A covered slide needs its plain end closed, and its sheet-metal cover held up there. Measure from the base's end face: x outward, y from the middle, z from the underside.
- The base offers M6 threads at y ±33 and ±99 and 6 mm dowels, 6 mm proud, at y ±62, all at z 8.
- The cover is 2 mm sheet, 220 mm wide on top at z 110, with skirts flaring 15 degrees. It ends at x 15 and is screwed down with M3 at x 7.5, y 0 and ±85. It is slid on lengthwise.
- Side sheets lap over the wall at y ±130 up to z 56, with an M3 screw at x 7.5, z 46.
- Accessories use M4 threads at y 29.5 and 60.5, z 19 and 50, and one at y 107, z 43.
- Load: the cover's weight. Dust and splashes outside.
- 300 a year.

The wall carries little, so its outline matters more than its strength. I mill it from 15 mm aluminium plate, about 1.1 kg where steel would be 3.1 kg. That thickness takes the cover's and side sheets' M3 threads in the middle of its edges.

The top is at z 108, right under the cover's sheet, and the flanks follow the skirts with a 0.6 mm gap. Below a shoulder at z 61 the wall widens to the side sheets. A 4 mm chamfer on the inner top edge lifts the cover's end when it is slid in from the other end of the slide.

Four countersunk M6 screws leave the outside flat. One dowel hole is round and locates the wall. The other is a slot along y, 6.04 mm wide, because the spacing of two reamed holes varies from piece to piece; it only keeps the wall level.

The part in build123d (millimetres):

```python
"""Right end wall."""

from math import cos, radians, tan
from typing import NamedTuple
from build123d import *

WIDTH = 264
WALL_T = 15
SHIELD_T = 2
LAP_SCREW_Z = 46
BASE_Y = WIDTH / 2 - SHIELD_T
COVER_Z = 110
COVER_W = 220
COVER_T = 2
SKIRT_ANGLE = 15
WALL_H = COVER_Z - COVER_T
WALL_GAP = 0.6  # between a skirt and the end wall's flank
WALL_SHOULDER_Z, WALL_R = 61, 3
WALL_CHAMFER = 4  # lifts the cover's end onto the wall as it is slid home
SPARE_AT, SPARE_PITCH, LONE_SPARE_AT = (45, 34.5), 31, (107, 43)  # accessory threads in the right wall
COVER_SCREW_Y = (-85, 0, 85)
WALL_SCREW_Y, WALL_DOWEL_Y, WALL_SCREW_Z = (-99, -33, 33, 99), (-62, 62), 8
PITCH = {2.5: 0.45, 3: 0.5, 4: 0.7, 5: 0.8, 6: 1, 8: 1.25, 10: 1.5}
CLEARANCE = {2.5: 2.9, 3: 3.4, 4: 4.5, 5: 5.5, 6: 6.6, 10: 11}
SUNK_HEAD = 2.24
DRILL_POINT = 140
X, Y, Z = Vector(1, 0, 0), Vector(0, 1, 0), Vector(0, 0, 1)


class Drilling(NamedTuple):
    """One kind of hole. Depths count from the face; core is the drill ahead of a tap or reamer, and mouth the diameter of the lead-in or countersink."""
    kind: str
    d: float
    depth: float
    core: float
    core_depth: float
    mouth: float
    through: bool
    head: float = 0
    head_depth: float = 0
    pitch: float = 0


class Pattern(NamedTuple):
    """Holes of one kind at points on a face that looks along way."""
    hole: Drilling
    way: Vector
    points: list


class DowelSlot(NamedTuple):
    """The second hole of a dowel pair, drawn out along the line between the two, on a face that looks along way."""
    at: Vector
    way: Vector
    along: Vector
    width: float
    depth: float


def tapped(m, depth, through=False, pitch=0):
    pitch = pitch or PITCH[m]
    return Drilling("tap", m, depth, round((m - pitch) * 20) / 20, depth + (0 if through else 2 * pitch), m + 0.6, through, pitch=pitch)


def reamed(d, depth, through=False):
    return Drilling("ream", d, depth, round(d - 0.2, 1), depth + (0 if through else 0.6), round(d + 0.8, 1), through)


def countersunk(m, depth, d=0):
    return Drilling("drill", d or CLEARANCE[m], depth, d or CLEARANCE[m], depth, SUNK_HEAD * m, True)


class Turned(BasePartObject):
    """A body of revolution about z through (diameter, z) corners."""
    _applies_to = [BuildPart._tag]

    def __init__(self, *corners, mode=Mode.ADD):
        outline = Wire.make_polygon([(d / 2, 0, z) for d, z in dict.fromkeys(corners)])
        super().__init__(Solid.revolve(Face(outline), 360, Axis.Z), mode=mode)


def facing(way, points):
    return Locations(*[Plane(origin=p, z_dir=way) for p in points])


def drill(*patterns):
    """Cuts hole patterns in the piece that is being built."""
    for h, way, points in patterns:
        top = h.head or h.d
        corners = [(0, 0), (h.mouth, 0), (top, (top - h.mouth) / 2)]
        if h.head:
            corners += [(h.head, -h.head_depth), (h.d, -h.head_depth)]
        corners += [(h.d, -h.depth)]
        if h.through:
            corners += [(0, -h.depth)]
        else:
            corners += [(h.core, -h.depth), (h.core, -h.core_depth), (0, -h.core_depth - h.core / 2 / tan(radians(DRILL_POINT / 2)))]
        with facing(way, points):
            Turned(*corners, mode=Mode.SUBTRACT)


def dowel_slot(slot):
    """Cuts it, with its lead-in, in the piece that is being built."""
    face = Plane(origin=slot.at, x_dir=slot.along, z_dir=slot.way)
    with BuildSketch(face, mode=Mode.PRIVATE) as flanks:
        SlotCenterToCenter(2 * DOWEL_FLOAT, slot.width)
    extrude(flanks.sketch, amount=-slot.depth, mode=Mode.SUBTRACT)
    with BuildSketch(face, mode=Mode.PRIVATE) as mouth:
        SlotCenterToCenter(2 * DOWEL_FLOAT, slot.width + 2 * DOWEL_LEAD)
    extrude(mouth.sketch, amount=-2 * DOWEL_LEAD, taper=45, mode=Mode.SUBTRACT)


def outline(corners):
    """A face through (u, v) or (u, v, radius) corners."""
    with BuildSketch(mode=Mode.PRIVATE) as sketch:
        area = sum(a[0] * b[1] - a[1] * b[0] for a, b in zip(corners, corners[1:] + corners[:1]))
        Polygon(*[c[:2] for c in corners][::1 if area > 0 else -1], align=None)
        for u, v, *radius in corners:
            if radius and radius[0]:
                fillet(sketch.vertices().sort_by_distance((u, v, 0))[0], radius[0])
    return sketch.sketch


def both_sides(half):
    return half + [(-u, *rest) for u, *rest in half[::-1]]


def skirt_y(z, gap=0):
    """The cover's flank at height z, moved outward by gap."""
    return COVER_W / 2 + (COVER_Z - z) * tan(radians(SKIRT_ANGLE)) + gap / cos(radians(SKIRT_ANGLE))


WALL_SCREWS = [(y, WALL_SCREW_Z) for y in WALL_SCREW_Y]
WALL_DOWELS = [(y, WALL_SCREW_Z) for y in WALL_DOWEL_Y]
DOWEL_D = 6
DOWEL_L = 12
DOWEL_ROOM = reamed(DOWEL_D, DOWEL_L / 2 + 1)
DOWEL_PLAY, DOWEL_FLOAT, DOWEL_LEAD = 0.04, 0.5, 0.4  # across a slot, each way along it, and its lead-in
DOWEL_SLOT = DOWEL_D + DOWEL_PLAY  # locates one way and lets the piece be set the other way


def flank_y(z):
    return skirt_y(z, -COVER_T - WALL_GAP)


WALL_OUTLINE = both_sides([(BASE_Y, 0), (BASE_Y, WALL_SHOULDER_Z, 2), (flank_y(WALL_SHOULDER_Z), WALL_SHOULDER_Z, WALL_R), (flank_y(WALL_H), WALL_H, WALL_R)])


def wall_holes(out):
    """out: 1 for the right wall, -1 for the left. The inner face lies at x = 0."""
    return {
        "wall screws": Pattern(countersunk(6, WALL_T), X * out, [(out * WALL_T, *p) for p in WALL_SCREWS]),
        "dowels": Pattern(DOWEL_ROOM, X * -out, [(0, *p) for p in WALL_DOWELS]),
        "cover screws": Pattern(tapped(3, 9), Z, [(out * WALL_T / 2, y, WALL_H) for y in COVER_SCREW_Y]),
        "near shield screw": Pattern(tapped(3, 9), -Y, [(out * WALL_T / 2, -BASE_Y, LAP_SCREW_Z)]),
        "far shield screw": Pattern(tapped(3, 9), Y, [(out * WALL_T / 2, BASE_Y, LAP_SCREW_Z)]),
    }


def wall_slot(out):  # the near dowel locates the wall, and the far one only keeps it level
    return DowelSlot(Vector(0, *WALL_DOWELS[1]), X * -out, Y, DOWEL_SLOT, DOWEL_ROOM.depth)


def wall_blank(out):
    with BuildPart() as wall:
        with BuildSketch(Plane.YZ):
            add(outline(WALL_OUTLINE))
        extrude(amount=out * WALL_T)
        with BuildSketch(Plane.XZ):  # lead-in for the cover
            with Locations((0, WALL_H)):
                RegularPolygon(WALL_CHAMFER, 4)
        extrude(amount=BASE_Y, both=True, mode=Mode.SUBTRACT)
    return wall.part


SPARE_THREADS = [(SPARE_AT[0] + sy * SPARE_PITCH / 2, SPARE_AT[1] + sz * SPARE_PITCH / 2) for sy in (-1, 1) for sz in (-1, 1)] + [LONE_SPARE_AT]
RIGHT_WALL_HOLES = {**wall_holes(1), "accessory threads": Pattern(tapped(4, 8), X, [(WALL_T, *p) for p in SPARE_THREADS])}

with BuildPart() as wall:
    add(wall_blank(1))
    drill(*RIGHT_WALL_HOLES.values())
    dowel_slot(wall_slot(1))

result = wall.part
```
